A leaf chain LH1044, with plates 15 mm high, runs over a wheel at the top of a stacker's mast and lifts the forks. Design the wheel.

The chain's two runs hang 110 mm apart, measured between their middles. The wheel turns on two ball bearings, 25 x 62 x 17, on a fixed pin. They stand between plates 44 apart, with a 3 mm washer against each plate and a third between the inner rings. Measured from the pin's axis, a steel block lies 60 below, a wall 68 to one side and a tie 70 above.

Both runs together pull with up to 22 kN. The wheel turns at about 10 rpm and reverses with every lift. The chain is oiled, the air is dusty, and 240 wheels are needed a year.

The tread's size follows from the chain: its middle runs at a radius of 55 and its plates reach 7.5 inward, so the tread has a radius of 47.5. Flanges rise 10 above it on both sides of a 25 mm track. They guide the chain and end at 57.5, which clears the block by 2.5.

The edges of the chain's plates press on the tread as narrow lines, so I turn the wheel from 42CrMo4, which resists being marked better than plain steel. It is blackened, and the chain's oil does the rest.

Inside, a rib 3 wide separates the two bearings, matching the washer between their inner rings. The wheel is 37 wide, which with two washers leaves 1 mm of play between the plates. The outer rings turn under a load that stands still, so their seats are tight, at 61.98. That leaves 16.5 mm of steel between seat and tread.

The part in build123d (millimetres):

```python
"""Sheave."""

import math
from functools import cache
from build123d import *

CHAIN_R = 55
SHEAVE_W = 37
SHEAVE_SEAT_D = 61.98


def outline(*corners):
    """A face through corners (u, v) or (u, v, radius)."""
    points, edges, ends = [Vector(c[0], c[1]) for c in corners], [], []
    for k, (corner, p) in enumerate(zip(corners, points)):
        radius = corner[2] if len(corner) > 2 else 0
        a, b = (points[k - 1] - p).normalized(), (points[(k + 1) % len(points)] - p).normalized()
        half = math.radians(a.get_angle(b)) / 2
        run = radius / math.tan(half) if radius else 0
        ends.append((p + a * run, p + (a + b).normalized() * (radius / math.sin(half) - radius) if radius else None, p + b * run))
    for (start, middle, end), following in zip(ends, ends[1:] + ends[:1]):
        if middle is not None:
            edges.append(Edge.make_three_point_arc(start, middle, end))
        if (following[0] - end).length > 1e-6:
            edges.append(Edge.make_line(end, following[0]))
    face = Face(Wire(edges))
    return face if face.normal_at().Z > 0 else -face


def both_v(*half):
    """The corners of an outline that is symmetric about its u axis."""
    return [*half, *[(c[0], -c[1], *c[2:]) for c in half[::-1]]]


def turned(*corners):
    """Revolves the profile (radius, height) in the part that is being built."""
    return add(Solid.revolve(Plane.XZ * outline(*corners), 360, Axis.Z))


@cache
def make_sheave():
    """Tread for LH1044 leaf chain; N7 seats for two 6305 bearings"""
    w, tread, seat = SHEAVE_W / 2, CHAIN_R - 7.5, SHEAVE_SEAT_D / 2
    with BuildPart() as part:
        turned(*both_v((27, 1.5), (seat, 1.5), (seat, w - 0.5), (seat + 0.5, w), (tread + 9, w), (tread + 10, w - 1), (tread + 10, 12.5), (tread, 12.5)))
    return part.part


result = make_sheave()
```
